This part centres a magnetic slider on its 35 mm tube, at each end of a 47 mm housing bore, and keeps dust from the magnets. Starting at its inner face, which lies 0.15 mm from a steel yoke (46.8 mm outside, 36 mm bore), it has 14 mm of length up to a retaining washer of 39 mm bore; it must hold a split bearing ring, 38.35 mm outside and 8.7 mm long, next to the yoke, and a wiper for a 42 x 4 mm seat next to the washer. Each takes about 99 N sideways, 550 N in a collision, and up to 715 N along the axis; the magnet stack should not rattle, and 6,000 are needed a year.

The ring and the wiper load from opposite ends, so there is a seat in each face: 38.4 mm by 9 mm for the ring, 42 mm by 4 mm for the wiper. Between them stays a 1 mm land with a 36 mm bore, clear of the tube by 0.5 mm. The yoke shuts the ring in with 9 + 0.15 - 8.7 = 0.45 mm of end play.

The outside is 46.95 mm, a close fit, because it sets how well the slider centres.

A step at the inner face, 43 mm across and 1.1 mm deep, takes a 43 x 1.5 O-ring. With the 0.15 mm gap it has 1.25 mm of room, so it is squeezed by 17 %. It presses on the stack, takes up its play and blocks dust.

Thick 6061 tube is turned in two chuckings, then anodised.

CAD program (FreeCAD, mm):

```python
"""Bearing holder. z = 0 toward the end yoke."""

import FreeCAD as App
import Part
from FreeCAD import Vector

EDGE = 0.5  # chamfer on outer edges and lead-ins
FIT = 0.05  # play of a locating fit, taken off the shaft
SLIDER_BORE = 47
HOLDER_D, HOLDER_BORE, HOLDER_L = SLIDER_BORE - FIT, 36, 14
OUTER_RING_SEAT_D, OUTER_RING_SEAT_L = 38.4, 9  # the two rings bear under 0.4 MPa from the payload and the magnets' side pull
WIPER_SEAT_D, WIPER_SEAT_L = 42, 4
HOLDER_STEP_D, HOLDER_STEP_L = 43, 1.1  # its O-ring takes up the end play of the stack


def half_section(*corners):
    """Half of a round piece's section, from (diameter, z) corners."""
    points = [Vector(d / 2, 0, z) for d, z in corners]
    return Part.Face(Part.makePolygon(points + points[:1]))


holder = half_section(
    (OUTER_RING_SEAT_D + 2 * EDGE, 0),
    (HOLDER_STEP_D, 0),
    (HOLDER_STEP_D, HOLDER_STEP_L),
    (HOLDER_D, HOLDER_STEP_L),
    (HOLDER_D, HOLDER_L - EDGE),
    (HOLDER_D - 2 * EDGE, HOLDER_L),
    (WIPER_SEAT_D + 2 * EDGE, HOLDER_L),
    (WIPER_SEAT_D, HOLDER_L - EDGE),
    (WIPER_SEAT_D, HOLDER_L - WIPER_SEAT_L),
    (HOLDER_BORE, HOLDER_L - WIPER_SEAT_L),
    (HOLDER_BORE, OUTER_RING_SEAT_L),
    (OUTER_RING_SEAT_D, OUTER_RING_SEAT_L),
    (OUTER_RING_SEAT_D, EDGE),
).revolve(Vector(0, 0, 0), Vector(0, 0, 1), 360)

result = holder
Part.show(result)
```
